- Takes the pull of two supply leads under a robot's pelvis, so that none of it reaches the terminals further on.
- The leads are open bundles of insulated cores, 8.5 and 4.5 mm across. They hang in a loop that weighs under 5 N, and may get an occasional tug.
- They run side by side across a nylon seat 14 mm long and 38 mm wide. Measured across the leads from the seat's middle, their centres are at -3 and +5 mm.
- The seat has a round-bottomed groove for each: 8 mm wide for the thick lead, 4 mm for the thin one. They are sunk 0.5 mm less than half, so 3.5 and 1.5 mm deep.
- Two M4 threads in the seat, 13.5 mm to either side of the middle, take M4 x 16 screws.
- The insulation must not be cut. Free space below. One needed a year.

I answer the seat with a saddle of the same outline, 14 x 38 mm with 5 mm corners. Its grooves complete the seat's to bores of 8 and 4 mm, half a millimetre tighter than the leads. That squeeze holds them by friction.

The grooves are sunk 0.5 mm less than half, and the seat does the same. So the bores are round with 1 mm open between the two faces, and the screws press on the leads before the blocks can meet. Nothing stops the screws there: tighten them by turns until 1 mm is left, and no further, or they crush the insulation. Toward both ends the grooves widen by 26° a side, which eases a slight bend. But a hanging lead that is tugged downward bends further, over the rim at the saddle's end. Left plain, that would be a bare corner of 116°, which could cut the insulation, so the rims of both grooves are rounded to 0.4 mm. Without the rounds, the wall between the grooves would be 0.6 mm thick at the ends. They take 0.5 mm of that, one from each side, so there is no room for larger ones.

At 8 mm thick, the saddle leaves 8 mm of each M4 x 16 screw: 1 mm for the gap and 7 mm of thread. The holes are 4.5 mm.

For a single piece with two flared grooves, sintered PA12 needs no tool or set-up, and it is kind to the insulation.

The part in build123d (millimetres):

```python
"""Cable clamp, drawn upside down: z points down, away from the seat, and z = 0 is the middle of the gap, 0.5 mm below the seat's face."""

from build123d import *

X = (1, 0, 0)
Y = (0, 1, 0)
LEFT = 1
CLAMP = (14, 38, 8)
CLAMP_GAP = 1
CLAMP_SCREWS = [(0, -13.5), (0, 13.5)]
CLAMP_GROOVES = {"motor supply": (-3, 8), "logic supply": (5, 4)}  # place and width: each is half a millimetre tighter than its lead
CLAMP_ROUND = 0.4  # at the grooves' rims, over which a tugged lead bends; the wall between the grooves has no room for more


def sided(point, side):
    x, y, z = point
    return Vector(side * x, y, z)


def spot(at, axis, out=None, side=LEFT):
    """A place with its z along axis and its x toward out."""
    z = sided(axis, side).normalized()
    x = sided(out or (Y if abs(z.X) > 0.9 else X), side)
    x = x if z.cross(x).length > 1e-3 else z.cross(Vector(1, 2, 3))
    return Plane(sided(at, side), x_dir=x - z * x.dot(z), z_dir=z).location


def turning(*points):
    """The solid of revolution about z of the outline (radius, z). A third number rounds that corner."""
    outline = Face(Wire.make_polygon([(r, 0, z) for r, z, *_ in points]))
    for r, z, radius in (point for point in points if len(point) == 3):
        outline = outline.fillet_2d(radius, outline.vertices().sort_by_distance((r, 0, z))[:1])
    return Solid.revolve(outline, 360, Axis.Z)


def both_ways(points):
    """An outline (radius, z), and then its mirror image about z = 0."""
    return [*points, *((r, -z) for r, z in points[::-1])]


def clamp_grooves():
    """Half of each lies in the saddle, and half in its seat."""
    half = CLAMP[0] / 2
    return [spot((0, y, 0), X, Y) * turning(*both_ways([(0, half + 1), (d / 2 + 1.2, half + 1), (d / 2, half - 1.5)])) for y, d in CLAMP_GROOVES.values()]


def clamp_block(height):
    with BuildPart() as half:
        with BuildSketch(Plane.XY.offset(CLAMP_GAP / 2)):
            RectangleRounded(*CLAMP[:2], 5)
        extrude(amount=height)
    return half.part.solid()


with BuildPart() as saddle:
    add(clamp_block(CLAMP[2]))
    add(clamp_grooves(), mode=Mode.SUBTRACT)
    fillet(saddle.faces().filter_by(Axis.X).edges().filter_by(GeomType.CIRCLE), CLAMP_ROUND)  # the rims at both ends
    with Locations(*CLAMP_SCREWS):
        Hole(2.25)

result = saddle.part
```
